Design the side frame for one chain of a pallet deck; the mirrored hand follows from it. It carries 1000 kg, spread along the chain. Positions are from the car's middle (toward the lanes positive) and the floor. A 16B-1 chain runs with its centre 564 up, over a head shaft at −880/495, under a drive shaft at −50/365 between idlers at −185 and 85 (both 417 up), and round a tail sprocket at 839/515 that needs 41 of tensioning travel. Shafts are 35 in diameter, in flange bearings with bolts 130 apart. Guide strips, 40 wide, sit under the chain at 541 up, from −790 to 770, and under its return at 443 up, from 335 to 635. The frame stands on chassis beams 340 up, with M12 bolts at ±760, 75 outside the chain. Cross members below reach 290 up. Ties to the opposite frame meet it at −730/501, 250/501 and 785/410, each on two M8 bolts 90 apart. M8 threads in the frame hold the drive's cover at −155, −50 and 55 (440 up), its nip guard at −90 and −10 (485 up) and the tail's take-up block at 800 (495 and 535 up). A cheek across the chain, welded to this frame, holds the tail's other end. Sixty of this hand a year.

One 8 mm S235 plate does the whole job: laser cut, then folded. Two 60 mm shelves fold in under the chain's top and return runs, and two feet fold out onto the chassis. The bearing faces, strip seats and feet thus come from one blank.

The web stands 30 mm from the chain's middle. Its belly drops to 305 mm round the drive shaft and stays 15 mm above the cross members. The tail's slot gives the 41 mm of tensioning, plus 5 mm the other way for fitting the chain.

The return shelf's bend relief governs: it cuts into the lower, stretched edge and leaves 72 mm of depth 315 mm from the middle. There 9.8 kN over a 1520 mm span gives about 1.5 kN·m, on a modulus near 10 cm³: about 150 MPa, against a yield of 235.

The reliefs therefore run out in 15 and 60 mm radii. The peak stress there is to be measured.

The model, in build123d:

```python
"""Right strand. The web's inner face lies at x = 0: two shelves for the chain are folded in, two feet out."""

import math
from build123d import *

BOTH = (1, -1)
X = Vector(1, 0, 0)
Z = Vector(0, 0, 1)
CLEAR = {4: 4.5, 5: 5.5, 6: 6.6, 8: 9, 10: 11, 12: 13.5, 16: 17.5}  # ISO 273 clearance holes
PLATE, PLATE_R = 8, 10  # folded structural plate and its inner radius
RELIEF = 10
BEAM_Z = 35
BEAM_H = 305
BEAM_TOP = BEAM_Z + BEAM_H
PITCH = 25.4
ROLLER_D = 15.88
TEETH, IDLER_TEETH = 17, 12
PITCH_R = {z: PITCH / 2 / math.sin(math.pi / z) for z in (TEETH, IDLER_TEETH)}
CHAIN_GAP = 30
HEAD = (-880, 495)
CHAIN_Z = HEAD[1] + PITCH_R[TEETH]
TAIL = (839, CHAIN_Z - PITCH_R[IDLER_TEETH])  # 158 pitches
DRIVE = (-50, 365)
RETURN_Z = TAIL[1] - PITCH_R[IDLER_TEETH]
WRAPS = [(DRIVE[0] + dy, RETURN_Z - PITCH_R[IDLER_TEETH]) for dy in (-135, 135)]
STRIP_T = 15
CARRY_Y, CARRY_L, CARRY_SCREWS = -10, 1560, (-720, -360, 0, 360, 720)
RETURN_Y, RETURN_L, RETURN_SCREWS = 485, 300, (-100, 100)
COVE_W, COVE_H, COVE_R, HAUNCH_R = 30, 16, 15, 60  # the return shelf's bend reliefs, which run out in wide curves
CARRY_SEAT, RETURN_SEAT = CHAIN_Z - ROLLER_D / 2 - STRIP_T, RETURN_Z - ROLLER_D / 2 - STRIP_T
SHELF_W = 2 * CHAIN_GAP
LEG, LEG_Y, LEG_BOLT, LEG_FOOT, LEG_KNEE = (725, 820), 760, 45, 62, 366
SHAFT_HOLE = 45
UNIT_BOLTS = 130
UNIT_DOWEL, UNIT_DOWELS = (10, 22), [(x, -13) for x in (-50, 50)]  # reamed through housing and plate once the shaft is aligned
TAKE_UP = (-5, 41)  # the tail sprocket's slot: 2 % of the chain, and more than a pair of links
JACK_Y = 800
JACK_BOLTS = 40
TAIL_NOSE = [(940, 555, 20), (940, 480, 20)]  # covers the chain with the take-up run out
TIE_Y = (-730, 250)
TIE_Z = 501
TIE_BOLTS = 90
LEG_TIE = (785, 410)  # braces the legs at the lane end, 30 under the returning chain
TIES = [*((y, TIE_Z) for y in TIE_Y), LEG_TIE]
COVER_SCREWS = (-105, 0, 105)
COVER_SCREW_Z = 75
NIP_SCREWS = [(-40, 120), (40, 120)]
NOSE = [(-965, 465, 15), (-965, 525, 15), (-925, 555, 15)]  # of each plate that carries the head shaft


def at(point, normal):
    return Plane(Vector(point), z_dir=normal).location


def holes(d, depth, normal, points):
    """Holes that start at points on a face with that outward normal."""
    with Locations(*[at(p, normal) for p in points]):
        Cylinder(d / 2, depth, align=(Align.CENTER, Align.CENTER, Align.MAX), mode=Mode.SUBTRACT)


def span(size, middle=0):
    return middle - size / 2, middle + size / 2


def outline(points):
    """A closed sketch through the points; a third number rounds that corner."""
    with BuildSketch() as sketch:
        Polygon(*[p[:2] for p in points], align=None)
        for p in points:
            if len(p) == 3:
                fillet(sketch.vertices().sort_by_distance((*p[:2], 0))[0], p[2])
    return sketch.sketch


def flange(middle, side, out, length, t, r, reach):
    """A flange folded toward side. middle lies on the sheet's hollow face where the bend starts, and out is the way the sheet ran on."""
    with BuildSketch() as section:
        with Locations((r, 0)):
            Circle(r + t)
            Circle(r, mode=Mode.SUBTRACT)
            Rectangle(r + t, r + t, align=(Align.MAX, Align.MIN), mode=Mode.INTERSECT)
        with Locations((r, r)):
            Rectangle(reach - r, t, align=(Align.MIN, Align.MIN))
    extrude(Plane(middle, x_dir=side, z_dir=side.cross(out)) * section.sketch, length / 2, both=True)


def relief(edge, way, tangent, deeper):
    """Corners of a bend relief beside the flange's edge, from the start of the bend on."""
    return [(edge, tangent), (edge, tangent + deeper * RELIEF, 4), (edge + way * RELIEF, tangent + deeper * RELIEF, 4)]


UNIT_HOLES = [(y + dy, z) for y, z in (HEAD, DRIVE) for dy in span(UNIT_BOLTS)]
DOWEL_HOLES = [(y + dy, z + dz) for y, z in (HEAD, DRIVE) for dy, dz in UNIT_DOWELS]
TIE_HOLES = [(y + dy, z) for y, z in TIES for dy in span(TIE_BOLTS)]
JACK_HOLES = [(JACK_Y, z) for z in span(JACK_BOLTS, TAIL[1])]
COVER_HOLES = [(DRIVE[0] + y, DRIVE[1] + COVER_SCREW_Z) for y in COVER_SCREWS]
NIP_HOLES = [(DRIVE[0] + y, DRIVE[1] + z) for y, z in NIP_SCREWS]
STRIP_HOLES = [(CARRY_Y + y, CARRY_SEAT) for y in CARRY_SCREWS] + [(RETURN_Y + y, RETURN_SEAT) for y in RETURN_SCREWS]


def take_up_cuts():
    """The slot for the tail's bolt and the threads for a take-up block, in a plate that lies from x = 0 on."""
    with BuildSketch() as slot:
        with Locations((TAIL[0] + sum(TAKE_UP) / 2, TAIL[1])):
            SlotCenterToCenter(TAKE_UP[1] - TAKE_UP[0], CLEAR[12])
    extrude(Plane.YZ * slot.sketch, PLATE, dir=X, mode=Mode.SUBTRACT)
    holes(8, PLATE, X, [(PLATE, y, z) for y, z in JACK_HOLES])


carry, back, foot = CARRY_SEAT - PLATE - PLATE_R, RETURN_SEAT + PLATE_R, BEAM_TOP + PLATE + PLATE_R
(c0, c1), (r0, r1), (l0, l1) = span(CARRY_L, CARRY_Y), span(RETURN_L, RETURN_Y), LEG
edge, belly, cove = RETURN_SEAT - PLATE, 305, back + COVE_H
web = [*NOSE, (c0 - RELIEF, 555, 8), *relief(c0, -1, carry, -1)[::-1],
       *relief(c1, 1, carry, -1), (c1 + RELIEF, 555, 8), *TAIL_NOSE, (l1, LEG_KNEE, 10), (l1, foot), (l0, foot),
       (l0, cove, HAUNCH_R), (r1, cove, COVE_R), (r1, back), (r0, back), (r0, cove, COVE_R), (r0 - COVE_W, cove, HAUNCH_R),
       (DRIVE[0] + 240, edge, 10), (DRIVE[0] + 145, belly, 15), (DRIVE[0] - 145, belly, 15), (DRIVE[0] - 240, edge, 10),
       (35 - l0, edge, 15), (-l0, 400, 15), (-l0, foot), (-l1, foot), (-l1, 400, 10), (-830, edge, 15), (-925, edge, 15)]
with BuildPart() as strand:
    extrude(Plane.YZ * outline(web), PLATE, dir=X)
    flange((0, CARRY_Y, carry), -X, Z, CARRY_L, PLATE, PLATE_R, SHELF_W)
    flange((0, RETURN_Y, back), -X, -Z, RETURN_L, PLATE, PLATE_R, SHELF_W)
    for s in BOTH:
        flange((PLATE, s * (l0 + l1) / 2, foot), X, -Z, l1 - l0, PLATE, PLATE_R, LEG_FOOT)
    take_up_cuts()
    for d, points in ((SHAFT_HOLE, (HEAD, DRIVE)), (CLEAR[12], UNIT_HOLES + WRAPS), (UNIT_DOWEL[0], DOWEL_HOLES), (CLEAR[8], TIE_HOLES), (8, COVER_HOLES + NIP_HOLES)):
        holes(d, PLATE, X, [(PLATE, y, z) for y, z in points])
    holes(5, PLATE, Z, [(-CHAIN_GAP, y, z) for y, z in STRIP_HOLES])
    holes(CLEAR[12], PLATE, Z, [(LEG_BOLT, s * LEG_Y, BEAM_TOP + PLATE) for s in BOTH])

result = strand.part
```
